A drone of up to 23.4 kg is hung from two eyes, one on top of each wing stub, to check its balance, so each carries 115 N upward from a 5 mm hook. Taking the rotor centre as x = 0, forward positive, the hook's hole lies at x = -3 with its axis across the aircraft; the skin below has a slot from x = -24 to 6, 3.6 mm wide, over a nylon pocket from -22.15 to 4.15, 3.3 mm wide and 13 mm deep from the skin. A latch begins at x = 20, the eye stands in the airstream and rain and should rise no more than 20 mm, and 200 are needed a year.

The eye is a flat blade in line with the flight, so it shows the air only its 3 mm edge. Aluminium 6061 sheet, laser-cut, deburred and painted, gives the whole outline in one cut. The tongue is masked from the paint, so that the adhesive grips bare metal.

A tongue 26 mm wide and 12 mm deep goes through the slot into the pocket, with 0.15 mm for adhesive on each face. Above the skin the blade runs from x = -38 to 12, which keeps 8 mm from the latch.

The 6 mm hole takes the 5 mm hook. A ring of 6 mm radius leaves 3 mm of metal round it: 115 N on 2 × 3 × 3 mm is 6 MPa. The top stands about 15 mm above the skin. The back is hollowed by a shallow arc, and the foot clears the skin by 0.3 mm.

The model, in build123d:

```python
"""Balancing eye."""

import math
from bisect import bisect
from functools import cache
from itertools import accumulate
from build123d import *

CUT = Mode.SUBTRACT
HULL_WALL = 1.2
WING_WALL = 0.5
GLUE = 0.15  # bond line
NOSE_DRAW = 0.85
SEAM = 0.09  # from a parting to the rim of each half
BLEND, BLUNT = 10, HULL_WALL + 0.9  # where wing roots, pylon and fin grow out of the fuselage: radius of the blend; of their trailing edges
WING_FRAME = Pos(111, 150, 306) * Rot(0.55, 0, 0) * Rot(0, -2.3, 0)
FAIRING_ROWS = [(-100, 6, -372, 0, 59), (0, 0, -355, 0, 48)]
EYE_X, EYE_Y, EYE_HEIGHT, EYE_THICK, EYE_HOLE = (12, -3, -38), 130, 15, 3, 6  # the aircraft is hung on these to find its balance; x of toe, top and heel
EYE_TONGUE = (-22, 4, 12)  # x from and to, depth
CAMBER = 0.02
HALF_EDGE = WING_WALL + SEAM
EDGE_LAND = 2
TAIL_ROWS = [(52, -19, -266, 0, 26), (428, -155, -286, 0, 14)]


def steps(a, b, count):
    return [a + (b - a) * k / count for k in range(count + 1)]


@cache
def slopes(rows):
    rates = [[(v - u) / (b[0] - a[0]) for u, v in zip(a[1:], b[1:])] for a, b in zip(rows, rows[1:])]
    return [[2 * p * q / (p + q) if p * q > 0 else 0 for p, q in zip(before, after)] for before, after in zip(rates[:1] + rates, rates + rates[-1:])]


def through(rows, x):
    """The row at x, on curves that pass through the rows and never overshoot them."""
    k = min(max(bisect(rows, x, key=lambda row: row[0]) - 1, 0), len(rows) - 2)
    h = rows[k + 1][0] - rows[k][0]
    t, slope = (x - rows[k][0]) / h, slopes(tuple(rows))
    if not 0 <= t <= 1:
        return [a + t * (b - a) for a, b in zip(rows[k][1:], rows[k + 1][1:])]
    return [(1 - t) ** 2 * ((1 + 2 * t) * a + t * h * p) + t * t * ((3 - 2 * t) * b + (t - 1) * h * q) for a, b, p, q in zip(rows[k][1:], rows[k + 1][1:], slope[k], slope[k + 1])]


def evenly(rows, a, b, step):
    """Stations from a to b at even distances along the outline: a loft through uneven sections bulges."""
    fine = steps(a, b, 400)
    sizes = [through(rows, x) for x in fine]
    run = [0, *accumulate(math.hypot(fine[1] - fine[0], max(abs(v - u) for u, v in zip(p, q))) for p, q in zip(sizes, sizes[1:]))]
    table = list(zip(run, fine))
    return [through(table, s)[0] for s in steps(0, run[-1], max(round(run[-1] / step), 3))]


def closed(*edges):
    """A closed wire of curves in order, with straight lines across the gaps between them."""
    gaps = [Edge.make_line(a @ 1, b @ 0) for a, b in zip(edges, edges[1:] + edges[:1]) if (a @ 1 - b @ 0).length > 1e-4]
    return Wire([*edges, *gaps])


def lofted(*runs):
    """One solid through several runs of sections; each run begins where the last one ends."""
    skin = [face for run in runs for face in Shell.make_loft(run, len(run) == 2).faces()]
    return Solid(Shell([Face(runs[0][0]), *skin, Face(runs[-1][-1])]))


def crossing(rising, low, high):
    """Where a function passes zero, from below at low to above at high."""
    for _ in range(22):
        middle = (low + high) / 2
        low, high = (middle, high) if rising(middle) < 0 else (low, middle)
    return low


def curve(points):
    return Edge.make_spline(list(points), parameters=list(range(len(points))))


def spot(place, *point):
    return (place * Pos(*point)).position


def facing(origin, z, x=None):
    return Location(Plane(Vector(origin), x_dir=x, z_dir=z))


def rimmed(outer, inner, parting, side, wall):
    """The two lines of a skin's section, with a square rim at the nose and a flat land behind the tail."""
    def line(points, least):
        xs = accumulate((p.X for p in points), lambda before, x: min(x, before - 0.05))
        heights = [least, *(max(side * (p.Z - parting), least) for p in points[1:-1]), least, least]
        return [Vector(x, points[0].Y, parting + side * h) for x, h in zip([*xs, outer[-1].X - EDGE_LAND], heights)]
    return [Vector(outer[0].X, outer[0].Y, parting + side * SEAM), *line(outer, SEAM + wall)], line(inner, SEAM)


class Panel:
    """A lifting surface along y: rows of leading edge, trailing edge, rise and thickness; NACA four-digit sections."""

    def __init__(self, rows, camber=0.0, edge=HALF_EDGE, step=14, wall=WING_WALL):
        self.rows, self.camber, self.edge, self.step = rows, camber, edge, step
        self.wall, self.room = wall, wall + GLUE
        self.root, self.tip = rows[0][0], rows[-1][0]

    def _skin(self, y, u):
        nose, tail, rise, thick = through(self.rows, y)
        s, chord = u * u, nose - tail
        half = 5 * thick * (0.2969 * abs(u) - 0.126 * s - 0.3516 * s ** 2 + 0.2843 * s ** 3 - 0.1036 * s ** 4) + self.edge * s
        return Vector(nose - chord * s, y, rise + 4 * self.camber * chord * s * (1 - s) + math.copysign(1, u) * half)

    def point(self, y, u, inset=0.0, fade=2):
        """u runs from -1 at the trailing edge below, round the nose at 0, to 1 at the trailing edge above."""
        way = (self._skin(y, u + 1e-4) - self._skin(y, u - 1e-4)).normalized()
        sweep = through(self.rows, y + 0.5)[0] - through(self.rows, y - 0.5)[0]  # a swept nose keeps its wall; the allowance fades toward the flanks
        return self._skin(y, u) + Vector(-way.Z - (math.hypot(1, sweep) - 1) * max(way.Z, 0) ** fade, 0, way.X) * inset

    def u_at(self, x, y):
        nose, tail = through(self.rows, y)[:2]
        return math.sqrt((nose - x) / (nose - tail))

    def height(self, x, y, side):
        """z of the upper (1) or lower (-1) skin, or of the mean line (0)."""
        u = self.u_at(x, y)
        return self._skin(y, side * u).Z if side else (self._skin(y, u).Z + self._skin(y, -u).Z) / 2

    def line(self, y, u0, u1, inset=0.0):
        return curve([self.point(y, u, inset) for u in steps(u0, u1, 32 if u0 * u1 < 0 else 16)])

    def ring(self, y, inset=0.0, first=0.0, last=1.0):
        if first:
            return closed(self.line(y, -last, -first, inset), self.line(y, first, last, inset))
        return closed(self.line(y, -last, last, inset))

    def solid(self, y0, y1, inset=0.0, first=0.0, last=1.0):
        ys = (y0, y1) if len(self.rows) == 2 else evenly(self.rows, y0, y1, self.step)
        return Solid.make_loft([self.ring(y, inset, first, last) for y in ys], len(ys) == 2)

    def layer(self, y0, y1, side, outer, inner, first, last):
        """What lies between two depths under the upper or the lower skin."""
        return Solid.make_loft([closed(self.line(y, side * first, side * last, outer), self.line(y, side * last, side * first, inner)) for y in (y0, y1)], True)

    def skin(self, y, side, flat=False):
        """The outer and the inner line of the upper or the lower skin, as points from nose to tail that keep clear of the parting."""
        nose, tail, rise, _ = through(self.rows, y)
        lift = self.wall * math.hypot(1, through(self.rows, y + 0.5)[2] - through(self.rows, y - 0.5)[2])
        if flat:
            outer, inner = ([Vector(nose - back + (tail - nose + back) * u * (0.2 + 0.8 * u), y, rise) for u in steps(0, 1, 16)] for back in (0, self.wall))
        else:
            outer, inner = ([self.point(y, side * u, inset * min(NOSE_DRAW + 2 * u * u, 1)) for u in steps(0, 1, 16)] for inset in (0, self.wall))
        return rimmed(outer, inner, rise, side, self.wall if flat and side > 0 else lift)

    def dowel(self, d, y0, y1):
        """The ends of a dowel that lies as far forward in the nose as it can."""
        def centre(y):
            nose = through(self.rows, y)[0]
            room = [self.point(y, u, self.wall) for u in steps(-0.3, 0.3, 60)]
            at = lambda back: Vector(nose - back, y, self.height(nose - back, y, 0))
            return at(crossing(lambda back: min((p - at(back)).length for p in room) - 0.51 * d, self.room + 1, 3 * d))
        return centre(y0), centre(y1)

    def blended(self, frame, body, buried, end, inset=0.0):
        """The panel grown out of a body, from y = buried inside it to y = end, with a blend all round and a round trailing edge."""
        def point(y, u, depth):
            """Beyond 1, u turns round the trailing edge."""
            last = self.u_at(through(self.rows, y)[1] + BLUNT, y)
            if abs(u) <= 1:
                return spot(frame, self.point(y, u * last, depth - (BLUNT - self.edge) * u ** 12, 1))
            above, below = (self.point(y, side * last, depth - BLUNT + self.edge) for side in (1, -1))
            arm = (above - below) * math.copysign(0.5, u)
            return spot(frame, (above + below) / 2 + arm.rotate(Axis.Y, -90 * math.copysign(abs(u) - 1, u)))

        us = [*steps(-1, 1, 32), 2]
        turns = [math.radians(a) for a in steps(12, 90, 5)]
        blend = [(BLEND - (BLEND + inset) * math.cos(a) - 0.8 * (1 - math.sin(a)), (BLEND + inset) * math.sin(a) - BLEND) for a in turns]  # off the body, under the panel

        def section(ys, depth):
            *flank, tail = (point(y, u, depth) for y, u in zip(ys, us))
            return Wire([curve(flank), Edge.make_three_point_arc(flank[-1], tail, flank[0])])

        levels = [[crossing(lambda y: body.distance(point(y, u, depth)) - off, buried, end) for u in us] for off, depth in blend]
        foot = sum(levels[-1]) / len(us)
        shares = [0, 1] if len(self.rows) == 2 else [(y - foot) / (end - foot) for y in evenly(self.rows, *sorted((foot, end)), self.step)]
        flare = [section(ys, depth) for ys, (_, depth) in zip(levels, blend)]
        free = [section([y + (end - y) * share for y in levels[-1]], inset) for share in sorted(shares)[1:]]
        return lofted([section([buried] * len(us), inset), flare[0]], flare, [flare[-1], *free])

    def seat(self, x, y, side, sink=0.0):
        """A place on the skin: x forward, z out."""
        at = lambda x, y: Vector(x, y, self.height(x, y, side))
        forward = (at(x + 5, y) - at(x - 5, y)).normalized()
        return facing(at(x, y), forward.cross(at(x, y + 5) - at(x, y - 5)) * side, forward) * Pos(0, 0, -sink)


fairing = Panel(FAIRING_ROWS, CAMBER)
tail = Panel(TAIL_ROWS)
TO_WING = WING_FRAME.inverse()


def stub_top(x, y):
    """Where an upright line meets the upper skin of the wing's stub."""
    p = spot(TO_WING, x, y, WING_FRAME.position.Z + 25)
    return spot(WING_FRAME, p.X, p.Y, fairing.height(p.X, p.Y, 1)).Z


@cache
def make_eye():
    """A slim blade with a hollow back. Its tongue goes through the skin into the nylon pocket.

    Drawn lying flat: x forward from the rotor centre, y up from the floor on which the drone stands, z across the aircraft from the blade's middle.
    """
    (toe, top, heel), (x0, x1, depth) = EYE_X, EYE_TONGUE
    on_skin = lambda x, rise=0.0: (x, stub_top(x, EYE_Y) + 0.3 + rise)
    foot, centre = stub_top(x1, EYE_Y) - depth, on_skin(top, EYE_HEIGHT - EYE_HOLE)
    with BuildPart() as part:
        with BuildSketch():
            with BuildLine():
                Polyline(on_skin(heel, 1.2), on_skin(heel), on_skin(x0), (x0, foot), (x1, foot), on_skin(x1), on_skin(toe), on_skin(toe, 1.2), on_skin(top + 4.5, EYE_HEIGHT - 2.2),
                         on_skin(top - 3.5, EYE_HEIGHT - 1.3))
                SagittaArc(on_skin(top - 3.5, EYE_HEIGHT - 1.3), on_skin(heel, 1.2), 3)
            make_face()
            with Locations(centre):
                Circle(EYE_HOLE)
                Circle(EYE_HOLE / 2, mode=CUT)
        extrude(amount=EYE_THICK / 2, both=True)
    return part.part


result = make_eye()
```
